A ball launcher hangs on the end of a table, and two of these legs press up against the table's underside to stop it tipping. Each turns by hand on an M6 screw at its foot and in a 14.6 mm eye between 86 and 90 mm above that foot, and carries a levelling foot with an M6 stud whose vertical axis stands 90 mm to the side of the pivot's axis, its seat 295 mm up. The load is 40 N down on the levelling foot, in dry halls, and 6,000 legs are needed a year.

The offset load makes a bending moment of 40 x 90 = 3,600 N mm in the lower part. A steel tube of 14 x 1 mm has a section modulus of 124 mm³, so it sees 29 MPa, far below the 235 MPa yield of S235. The tube also runs in the 14.6 mm eye with 0.6 mm of play and leaves a 12 mm bore at both ends for pressed-in M6 inserts.

One tube with two opposite 45° bends makes the offset, without welds. The foot stays straight for 115 mm, so the bend begins well above the eye. Both bends have a radius of 42 mm, three times the diameter, and can be made on the same tool. The last 55 mm are vertical again, which sets the levelling foot square to the table. Powder coat covers the outside; the insert seats are masked.

CAD program (CadQuery, mm):

```python
"""Support leg."""

import math
import cadquery as cq

BASE_Z = 8
LEG_D = 14
LEG_WALL = 1
LEG_REACH = 90
LEG_ANGLE = 45
LEG_BEND_R = 42
LEG_RISE = 115
LEG_TOP = 305
LEG_Z = BASE_Z + 2

LEG_BEND = (LEG_BEND_R * (1 - math.cos(math.radians(LEG_ANGLE))), LEG_BEND_R * math.sin(math.radians(LEG_ANGLE)))
LEG_SLANT = (LEG_REACH - 2 * LEG_BEND[0]) / math.sin(math.radians(LEG_ANGLE))
LEG_NECK = LEG_TOP - LEG_Z - LEG_RISE - 2 * LEG_BEND[1] - LEG_SLANT * math.cos(math.radians(LEG_ANGLE))

path = (
    cq.Workplane("XZ")
    .vLine(LEG_RISE)
    .tangentArcPoint(LEG_BEND)
    .polarLine(LEG_SLANT, 90 - LEG_ANGLE)
    .tangentArcPoint(LEG_BEND)
    .vLine(LEG_NECK)
)

leg = cq.Workplane("XY").circle(LEG_D / 2).circle(LEG_D / 2 - LEG_WALL).sweep(path)

result = leg
```
